A robot toy's right foot needs a heel that folds up when the toy is a truck, and swings down 90 degrees to stand on. Measure from its pivot axis in the folded position: x rearward, z up.

- Pivot: a fixed 8 mm journal, slightly conical, wider outward; 8.7 mm between its end faces.
- Floor: 38 mm from the axis when the heel is down.
- Support: at least 28 mm behind the axis.
- Stops: folded, a ledge at z +10.1, from x +1 to +16.5; down, a wall 10.1 mm ahead of the axis.
- Spring catch: a nose of 0.9 mm radius, 3.8 mm wide, midway between the faces. It presses toward the axis with 33 N from 150 degrees (rear is 0, up is 90), with 1 mm of stroke.
- Load: 2.8 N at the rear of the sole, 90 N in a pull test.
- 50,000 a year.

The sole is the heel's end face, 38 mm from the axis, and reaches 32 mm behind it. Folded, this part stands upright behind the ledge, so the outline steps up only beyond x = 17.5.

Round the pivot the rim has a 10 mm radius, with one notch for each end position. The notches are 1 mm deep, as the catch's stroke allows, with flanks of 33 degrees. They hold 33 N x tan 33° x 9.5 mm = 0.20 N·m, while the load at the sole asks for 2.8 x 32 = 0.09 N·m.

The piece is an ABS shell with 1.6 mm walls, open on its inner side so that the mould draws straight. A 3.4 mm spoke backs each notch, and a rib runs from the hub to the sole. The bore starts at 8.3 mm and widens like the journal. At 8.5 mm wide, the heel has 0.1 mm free at each face.

The model, in build123d:

```python
"""Heel right, folded, drawn at its place in the truck: x runs to the rear and z up from the floor.

The pivot axis lies at x = 80, z = 38; d is the distance from the truck's middle plane, and the right side is +y.
"""

import math
from functools import cache
from build123d import *

THIN = 1.6  # walls
RIB = 1.2
DRAFT = 1.0
FINE_DRAFT = 0.7  # deep polished shells, ribs and bosses
LINE_W, LINE_DEPTH = 0.6, 0.4  # panel lines
JOURNAL_D = 8
JOURNAL_PLAY = 0.3
ANKLE, ANKLE_SWING = (80, 38), 90
HEEL_R, SOLE_L = 10, 32  # about the ankle; the sole reaches that far behind it
HEEL = [(-HEEL_R, -HEEL_R, HEEL_R), (ANKLE[1], -HEEL_R, 7), (ANKLE[1], SOLE_L, 1), (30, SOLE_L, 3), (17.5, HEEL_R, 2),
        (-HEEL_R, HEEL_R, HEEL_R)]
HEEL_D0, HEEL_D1, HEEL_HUB_R = 28.7, 37.2, 6.2
HEEL_NOTCH = 1
HEEL_FLANK = 33
ANKLE_CATCH_ANGLE = 150
X, Y, Z = Vector(1, 0, 0), Vector(0, 1, 0), Vector(0, 0, 1)
SIDE = (X, Z, -Y)  # (x, z), along d


def at(view, u, v, w):
    return view[0] * u + view[1] * v + view[2] * w


def box(u0, u1, v0, v1, r=0):
    return [(u0, v0, r), (u1, v0, r), (u1, v1, r), (u0, v1, r)]


def shifted(points, by):
    return [(u + by[0], v + by[1], *r) for u, v, *r in points]


def polar(centre, r, angle):
    return centre[0] + r * math.cos(math.radians(angle)), centre[1] + r * math.sin(math.radians(angle))


def inset(points, by):
    """The outline drawn in by one distance, or by one for each edge."""
    corners = [Vector(*p[:2]) for p in points]
    count = len(corners)
    by = by if isinstance(by, list) else [by] * count
    hand = math.copysign(1, sum(a.cross(b).Z for a, b in zip(corners, corners[1:] + corners[:1])))
    inward = [Z.cross(b - a).normalized() * hand for a, b in zip(corners, corners[1:] + corners[:1])]
    result = []
    for k, point in enumerate(points):
        n0, n1, t0, t1 = inward[k - 1], inward[k], by[k - 1], by[k]
        turn = n0.cross(n1).Z
        move = n1 * t1 if abs(turn) < 1e-9 else Vector(t0 * n1.Y - t1 * n0.Y, t1 * n0.X - t0 * n1.X) / turn
        radius = point[2] if len(point) > 2 else 0
        radius = radius and radius - (t0 + t1) / 2 * math.copysign(1, turn * hand)
        result.append((point[0] + move.X, point[1] + move.Y, radius if radius > 0.3 else 0))
    return result


def sketch(view, points, w):
    """The closed outline, with its corners rounded, at depth w."""
    corners = [at(view, p[0], p[1], w) for p in points]
    turns = []
    for k, (corner, point) in enumerate(zip(corners, points)):
        radius = point[2] if len(point) > 2 else 0
        back, on = (corners[k - 1] - corner).normalized(), (corners[(k + 1) % len(corners)] - corner).normalized()
        half = math.radians(back.get_angle(on)) / 2
        leg = radius / math.tan(half)
        crown = corner + (back + on).normalized() * (radius / math.sin(half) - radius) if radius else None
        turns.append((corner + back * leg, crown, corner + on * leg))
    edges = []
    for (start, crown, end), following in zip(turns, turns[1:] + turns[:1]):
        if crown is not None:
            edges.append(Edge.make_three_point_arc(start, crown, end))
        if (following[0] - end).length > 1e-6:
            edges.append(Edge.make_line(end, following[0]))
    return Face(Wire(edges))


def prism(view, face, start, end, taper):
    """The face extruded from start to end, and drawn in by its draft on the way."""
    way = view[2] * math.copysign(1, end - start)
    solid = Solid.extrude(face, way * abs(end - start))
    if not taper:
        return solid
    flanks = [f for f in solid.faces() if abs(f.normal_at().dot(way)) < 0.5]
    return solid.draft(flanks, Plane(origin=view[2] * start, z_dir=way), taper)


def block(view, points, start, end, taper=DRAFT):
    return prism(view, sketch(view, points, start), start, end, taper)


def rod(view, centre, diameter, start, end, taper=0.0):
    """A round of that diameter at start, which widens by its draft toward end."""
    length = abs(end - start)
    plane = Plane(origin=at(view, *centre[:2], start), x_dir=view[0], z_dir=view[2] * (end - start))
    if not taper:
        return Solid.make_cylinder(diameter / 2, length, plane)
    return Solid.make_cone(diameter / 2, diameter / 2 + length * math.tan(math.radians(taper)), length, plane)


def stroke(line, width=LINE_W):
    """The outline of a line of that width."""
    points = [Vector(*p[:2]) for p in line]
    normals = [Z.cross(b - a).normalized() for a, b in zip(points, points[1:])]
    mitres = [(a + b) / (1 + a.dot(b)) * width / 2 for a, b in zip(normals[:1] + normals, normals + normals[-1:])]
    rim = [p + m for p, m in zip(points, mitres)] + [p - m for p, m in zip(points[::-1], mitres[::-1])]
    return [(p.X, p.Y) for p in rim]


def pad(view, points, start, end, taper=DRAFT, mode=Mode.ADD):
    add(block(view, points, start, end, taper), mode=mode)


def pocket(view, outlines, start, end, taper=0.0):
    add([block(view, points, start, end, taper) for points in outlines], mode=Mode.SUBTRACT)


def boss(view, centres, diameter, tip, root, taper=FINE_DRAFT, mode=Mode.ADD):
    add([rod(view, c, diameter, tip, root, taper) for c in centres], mode=mode)


def hole(view, centres, diameter, floor, mouth, taper=0.0):
    boss(view, centres, diameter, floor, mouth, taper, Mode.SUBTRACT)


HEEL_NOTCHES = (ANKLE_CATCH_ANGLE, ANKLE_CATCH_ANGLE + ANKLE_SWING)


@cache
def heel_skin():
    with BuildPart() as skin:
        pad(SIDE, shifted(HEEL, ANKLE), HEEL_D0, HEEL_D1, FINE_DRAFT)
        pocket(SIDE, [stroke(shifted([(31, -8), (31, 28)], ANKLE))], HEEL_D1, HEEL_D1 - LINE_DEPTH)
        for angle in HEEL_NOTCHES:
            root = polar(ANKLE, HEEL_R - HEEL_NOTCH, angle)
            pocket(SIDE, [[root, *(polar(root, 4, angle + s * (90 - HEEL_FLANK)) for s in (-1, 1))]], HEEL_D0, HEEL_D1, -0.5)
        hole(SIDE, [ANKLE], JOURNAL_D + JOURNAL_PLAY, HEEL_D0, HEEL_D1, FINE_DRAFT)
    return skin.part


@cache
def make_heel_left():
    """Flips down behind the front wheel; its end face is the sole."""
    with BuildPart() as room:
        pad(SIDE, inset(shifted(HEEL, ANKLE), THIN), HEEL_D0, HEEL_D1 - THIN, FINE_DRAFT)
        hole(SIDE, [ANKLE], 2 * HEEL_HUB_R, HEEL_D0, HEEL_D1, FINE_DRAFT)
        pocket(SIDE, [stroke([ANKLE, polar(ANKLE, HEEL_R, angle)], 3.4) for angle in HEEL_NOTCHES], HEEL_D0, HEEL_D1, -0.5)
        pocket(SIDE, [shifted(box(5, ANKLE[1] - 1, -RIB / 2, RIB / 2), ANKLE)], HEEL_D0 + 1, HEEL_D1, -0.5)
    with BuildPart() as heel:
        add(heel_skin())
        add(room.part, mode=Mode.SUBTRACT)
    return heel.part


piece = make_heel_left()

with BuildPart() as twin:
    add(piece.mirror(Plane.XZ))

result = twin.part
```
